This is the front quarter of a patrol robot's round body. Heights are from the floor, angles from straight ahead.

- Skin: round about the upright axis, 240 mm in radius at 665 mm, on an upright arc of 1,470 mm. It runs from 517 to 1,116 mm.
- Side covers meet it at ±45°, and from 1,110 mm up 11 mm nearer its middle; seams are 1.2 mm. Their joint at 820 mm should seem to run on to the display.
- Foot: stepped screws at ±39.5°, 528 mm up; shoulder 5.5 mm wide and 3.3 mm long.
- Top: a lug bonded in at each seam, 1,020 to 1,054 mm up, bears on the frame and reaches behind the side cover, which shuts it in.
- Cameras at 1,082 mm: a 25 mm lens in the middle, and 37.8 mm windows at ±30.5°.
- Lamp at 1,027 mm and call button at 975 mm: 22 mm barrels, bezels 27 and 34 mm wide and 3 mm high. The lamp must not stand proud.
- Microphones 40 mm either side, at 1,004 mm.
- LED display: 256 × 64 mm at 859 mm, behind a bonded window.
- White; 50 a year.

A skin 600 mm high with shallow relief, 50 times a year, is a case for vacuum forming. White ABS with a 3 mm wall needs no paint, and drilling in a jig and routing add the openings.

Two dishes are formed in. The lamp's is 4 mm deep, so its 3 mm bezel stays below the surface. The call button's is 1 mm deep and gives the bezel a flat seat on the curved skin. Both barrels get 22.5 mm holes.

The display opening is 266 × 82 mm, which leaves at least 5 mm round the LEDs for a bonding ledge. Each microphone has 19 holes of 3 mm. The lens hole is 27 mm, and the side windows have 38 mm.

At the foot, 6.5 mm holes give the screws' 5.5 mm shoulders 0.5 mm all round. The shoulders are 0.3 mm longer than the wall is thick, so the panel is held but not squeezed. A groove 1 mm wide and 0.5 mm deep carries on the side covers' joint line. The top 6.6 mm is cut back 11 mm at each seam.

The part in build123d (millimetres):

```python
"""Front panel."""

from functools import cache
from math import asin, cos, degrees, hypot, pi, radians, sin, sqrt, tan
from build123d import *

WALL = 3
SEAM = 1.2
FORMED_EDGE = 4.5
STEP_W, STEP_H, HAIRLINE_W, HAIRLINE_DEPTH = 11, 6, 1, 0.5
BELLY_R, BELLY_Z, UPPER_ARC, LOWER_ARC = 240, 665, 1470, 455
NECK_Z, WAIST_Z, FLANK_Z, SHOULDER_Z = 284, 517, 820, 1116
LOW_SCREW_Z, MID_SCREW_Z, TOP_SCREW_Z = 528, 801, 1098
SCREW_ANGLE, TOP_SCREW_ANGLE = 39.5, 37
PANEL_HOLE = 6.5
CAMERA_Z, CAMERA_D, CAMERA_R, CAMERA_BOSS_D = 1082, 27, 185, 33
PORT_D = 38
PORT_ANGLE = 30.5
LAMP_Z, LAMP_HOLE, LAMP_SEAT_D, LAMP_DEPTH = 1027, 22, 30, 4
CALL_Z, CALL_HOLE, BARREL_PLAY = 975, 22, 0.5  # cut-outs to IEC 60947-5-1
STOP_Z, STOP_X, STOP_HOLE, STOP_SEAT_H = 976, 187, 16, 34
DISPLAY_Z = 857
DISPLAY_W = 266
DISPLAY_H = 82
DISPLAY_CORNER = 5
GRILLE_Z, GRILLE_PITCH, GRILLE_SLOT, GRILLE_LENGTHS = 711, 20, 5, (80, 110, 122, 122, 110, 80)
GRILLE_DOT_Z, GRILLE_DOT_L = 649, 9
HATCH_Z = 584
HATCH_W = 124
HATCH_H = 88
HATCH_CORNER = 10
NOTCH_W = 34
NOTCH_H = 10
MIC_X, MIC_Z, SONAR_Y, SONAR_Z, CLUSTER_PITCH, CLUSTER_HOLE = 40, 1004, 21, 845, 6.5, 3
SIDES = (-1, 1)
HEAD_Z = 1050
X = Vector(1, 0, 0)


def skin_at(z, wall=0):
    """Radius of the body at a height, and the angle by which it leans in there."""
    lean = asin((z - BELLY_Z) / (UPPER_ARC - wall))
    return BELLY_R - UPPER_ARC + (UPPER_ARC - wall) * cos(lean), degrees(lean)


def on_skin(angle, z, out=0):
    """A place on the body: its z points out of the skin, its y up the skin."""
    r, lean = skin_at(z)
    return Rot(0, 0, angle) * Pos(r, 0, z) * Rot(0, 90 - lean, 0) * Rot(0, 0, 90) * Pos(0, 0, out)


def radial(angle, r, z):
    """A place whose z points level away from the robot's axis, and whose y points up."""
    return Rot(0, 0, angle) * Pos(r, 0, z) * Plane.YZ.location


@cache
def spindle_skin(wall=0):
    """The body's spindle; with a wall, the room inside it."""
    lean = asin((WAIST_Z - BELLY_Z) / UPPER_ARC)
    knee = (BELLY_R - UPPER_ARC + (UPPER_ARC - wall) * cos(lean), BELLY_Z + (UPPER_ARC - wall) * sin(lean))
    hub = (knee[0] - (LOWER_ARC - wall) * cos(lean), knee[1] - (LOWER_ARC - wall) * sin(lean))
    low, high = NECK_Z - 20, SHOULDER_Z + 40
    foot, top = (hub[0] + sqrt((LOWER_ARC - wall) ** 2 - (hub[1] - low) ** 2), low), (skin_at(high, wall)[0], high)
    with BuildPart() as skin:
        with BuildSketch(Plane.XZ.rotated((0, 0, 180))):
            with BuildLine():
                RadiusArc(top, knee, UPPER_ARC - wall)
                RadiusArc(knee, foot, LOWER_ARC - wall)
                Polyline(foot, (0, low), (0, high), top)
            make_face()
        revolve(axis=Axis.Z)
    return skin.part


@cache
def panel_skin(kind, wall=0):
    """The spindle with the dishes, boss and groove of one panel, which faces +x."""
    if kind == "lower flank":
        return spindle_skin(wall)
    with BuildPart() as skin:
        add(spindle_skin(wall))
        with BuildSketch(Plane(on_skin(0, LAMP_Z, -LAMP_DEPTH - wall))):
            Circle(LAMP_SEAT_D / 2 + wall * tan(radians(20)))
        extrude(amount=15, taper=-50, mode=Mode.SUBTRACT)
        if kind == "front":
            with BuildSketch(Plane(on_skin(0, CALL_Z, -1 - wall))):
                Circle(18 + wall * tan(radians(15)))
            extrude(amount=8, taper=-60, mode=Mode.SUBTRACT)
        else:
            with BuildSketch(Plane(radial(0, CAMERA_R - wall, CAMERA_Z))):
                Circle(CAMERA_BOSS_D / 2 - wall * tan(radians(27.5)))
            extrude(amount=-16, taper=-35)
        if kind == "upper flank":
            with BuildSketch(Plane.XZ) as groove:
                with Locations(Location((STOP_X - wall, STOP_Z), 90)):
                    Trapezoid(STOP_SEAT_H + 2 * wall * tan(radians(37.5)) + 100 * tan(radians(15)), 50, 75, align=(Align.CENTER, Align.MAX))
                fillet(groove.vertices().group_by(Axis.X)[0], 8 + wall)
            extrude(amount=200, both=True, mode=Mode.SUBTRACT)
        rims = [edge for edge in creases(skin.part, 0) if (at := edge @ 0.5).Z < HEAD_Z and hypot(at.X, at.Y) > skin_at(at.Z, wall)[0] - 0.05]
        fillet(rims, FORMED_EDGE - wall)
    return skin.part


def creases(part, above):
    """The sharp edges of a solid that reach above a height."""
    normals = {}
    for face in part.faces():
        for edge in face.edges():
            if edge.length > 0.01 and max((edge @ t).Z for t in (0, 0.5, 1)) > above:
                normals.setdefault(edge, []).append(face.normal_at(edge @ 0.5))
    return [edge for edge, n in normals.items() if len(n) == 2 and abs(n[0].dot(n[1])) < 0.9995]


PANELS = {"front": (WAIST_Z + SEAM / 2, SHOULDER_Z, -STEP_W), "rear": (WAIST_Z + SEAM / 2, SHOULDER_Z, -STEP_W),
          "upper flank": (FLANK_Z + SEAM / 4, SHOULDER_Z, STEP_W), "lower flank": (WAIST_Z + SEAM / 2, FLANK_Z - SEAM / 4, 0)}


def seam_plane(side):
    return Plane((0, 0, 0), x_dir=(-1, side, 0), z_dir=(side, 1, 0))


def beyond_seam(kind):
    """What is trimmed off a panel's side, seen square to the seam: across it, and up."""
    low, high, step = PANELS[kind]
    edge, knee = -SEAM / 2, high - STEP_H + SEAM / 2 * (1 if step > 0 else -1)
    with BuildSketch() as waste:
        jog = [(edge + step, knee), (edge, knee)] if step else []
        Polygon((edge, low - 10), (90, low - 10), (90, high + 10), (edge + step, high + 10), *jog, align=None)
        if step:
            fillet(waste.vertices().group_by(Axis.Y)[1], 2.2)
    return waste.sketch


def cluster(y, z):
    """Nineteen holes in a hexagon."""
    return [(y + CLUSTER_PITCH * (i + j / 2), z + CLUSTER_PITCH * j * sin(pi / 3)) for i in range(-2, 3) for j in range(-2, 3) if abs(i + j) < 3]


def panel_screws(kind):
    rows = {"upper flank": [(TOP_SCREW_ANGLE, TOP_SCREW_Z)], "lower flank": [(SCREW_ANGLE, LOW_SCREW_Z), (SCREW_ANGLE, MID_SCREW_Z)]}
    return [(side * angle, z) for angle, z in rows.get(kind, [(SCREW_ANGLE, LOW_SCREW_Z)]) for side in (-1, 1)]


def panel_holes(kind):
    """What is drilled square to the skin: place and diameter."""
    holes = [(on_skin(*screw), PANEL_HOLE) for screw in panel_screws(kind)]
    if kind != "lower flank":
        holes.append((on_skin(0, LAMP_Z, -LAMP_DEPTH), LAMP_HOLE + BARREL_PLAY))
    if kind == "front":
        holes += [(on_skin(0, CALL_Z, -1), CALL_HOLE + BARREL_PLAY), *[(on_skin(side * PORT_ANGLE, CAMERA_Z), PORT_D) for side in (-1, 1)]]
    return holes


def hatch_outline(inset=0):
    with BuildSketch() as outline:
        with Locations((0, HATCH_Z)):
            RectangleRounded(HATCH_W - 2 * inset, HATCH_H - 2 * inset, HATCH_CORNER - inset)
        with Locations((0, HATCH_Z - NOTCH_H)):
            RectangleRounded(NOTCH_W - 2 * inset, HATCH_H - 2 * inset, 7 - inset)
    return outline.sketch


def panel_openings(kind):
    """What is routed along x, seen from outside."""
    with BuildSketch(Plane.YZ) as openings:
        with Locations((0, CAMERA_Z)):
            Circle(CAMERA_D / 2)
        if kind == "upper flank":
            with Locations((0, STOP_Z)):
                Circle(STOP_HOLE / 2 + 0.1)
            with Locations(*cluster(-SONAR_Y, SONAR_Z), *cluster(SONAR_Y, SONAR_Z)):
                Circle(CLUSTER_HOLE / 2)
        else:
            with Locations((0, DISPLAY_Z)):
                RectangleRounded(DISPLAY_W, DISPLAY_H, DISPLAY_CORNER)
        if kind == "front":
            with Locations(*cluster(-MIC_X, MIC_Z), *cluster(MIC_X, MIC_Z)):
                Circle(CLUSTER_HOLE / 2)
        if kind == "rear":
            for k, length in enumerate(GRILLE_LENGTHS):
                with Locations((0, GRILLE_Z + (k - 2.5) * GRILLE_PITCH)):
                    SlotOverall(length, GRILLE_SLOT)
            with Locations((0, GRILLE_DOT_Z)):
                SlotOverall(GRILLE_DOT_L, GRILLE_SLOT)
            add(hatch_outline())
    return openings.sketch


kind = "front"

low, high, _ = PANELS[kind]
with BuildPart() as panel:
    add(panel_skin(kind))
    with Locations((BELLY_R / 2 + 60, 0, (low + high) / 2)):
        Box(BELLY_R - 60, 360, high - low, mode=Mode.INTERSECT)
    for side in SIDES:
        seam = seam_plane(side)
        extrude(seam * beyond_seam(kind), amount=side * (BELLY_R + 10), dir=seam.z_dir, mode=Mode.SUBTRACT)
    add(panel_skin(kind, WALL), mode=Mode.SUBTRACT)
    for place, d in panel_holes(kind):
        with Locations(place):
            Cylinder(d / 2, 16, mode=Mode.SUBTRACT)
    if kind != "lower flank":
        extrude(panel_openings(kind), amount=BELLY_R + 10, dir=X, mode=Mode.SUBTRACT)
    if kind in ("front", "rear"):  # the flanks' joint line runs on to the display
        with BuildSketch(Plane.XZ):
            with Locations((HAIRLINE_DEPTH - skin_at(FLANK_Z)[0], FLANK_Z)):
                Rectangle(WALL, HAIRLINE_W, align=(Align.MAX, Align.CENTER))
        revolve(axis=Axis.Z, mode=Mode.SUBTRACT)

result = panel.part
```
